A robot's base is closed from below by a round plate of 185 mm diameter. We need the seal between the two, 300 a year.

From the plate's centre: the plate lies in a recess of 186 mm. The base's flat land runs from 178 mm diameter outward, with a 13 mm boss behind each screw. Six M4 screws stand on a 172 mm circle, every 60°. When closed, the joint has a gap of 0.5 mm.

Coolant mist and swarf can creep in under the foot. The plate is taken off to reach a motor and its cables, so the seal must come away and go back without glue. There is no pressure and no motion.

With no pressure to hold, a flat ring is enough. Nitrile sheet stands up to coolant and oil mist, and laser cutting needs no tool of its own.

The ring has the plate's 185 mm outside, which leaves 0.5 mm all round in the recess. Its inside is 176 mm, so it covers the whole land and reaches 1 mm past it.

The screw circle lies inside that narrow ring. Six lugs of 11 mm therefore reach inward over the bosses, each with a 4.5 mm hole. They seal round the screws and locate the ring while the plate is offered up from below.

At 0.6 mm the sheet is squeezed by 0.1 mm when the plate is drawn up to its gap.

The model, in CadQuery:

```python
"""Bottom gasket."""

import math
import cadquery as cq

CLEAR = {3: 3.4, 4: 4.5, 5: 5.5}
BOTTOM_D = 185
BOTTOM_PCD = 172


def polar(r, angle):
    return r * math.cos(math.radians(angle)), r * math.sin(math.radians(angle))


def evenly(count, first=0):
    return [first + k * 360 / count for k in range(count)]


BOTTOM_ANGLES = evenly(6, 30)  # none under the motor
GASKET_T = 0.6  # as cut; the screws squeeze it to the gap of 0.5
outside = BOTTOM_D / 2
inside = BOTTOM_D / 2 - 4.5
screws = [polar(BOTTOM_PCD / 2, a) for a in BOTTOM_ANGLES]
size = 4
lug = 11

lugs = cq.Workplane("XY").pushPoints(screws).circle(lug / 2).extrude(GASKET_T)
holes = cq.Workplane("XY").pushPoints(screws).circle(CLEAR[size] / 2).extrude(GASKET_T)
gasket = (
    cq.Workplane("XY")
    .circle(outside)
    .circle(inside)
    .extrude(GASKET_T)
    .union(lugs)
    .cut(holes)
)

result = gasket
```
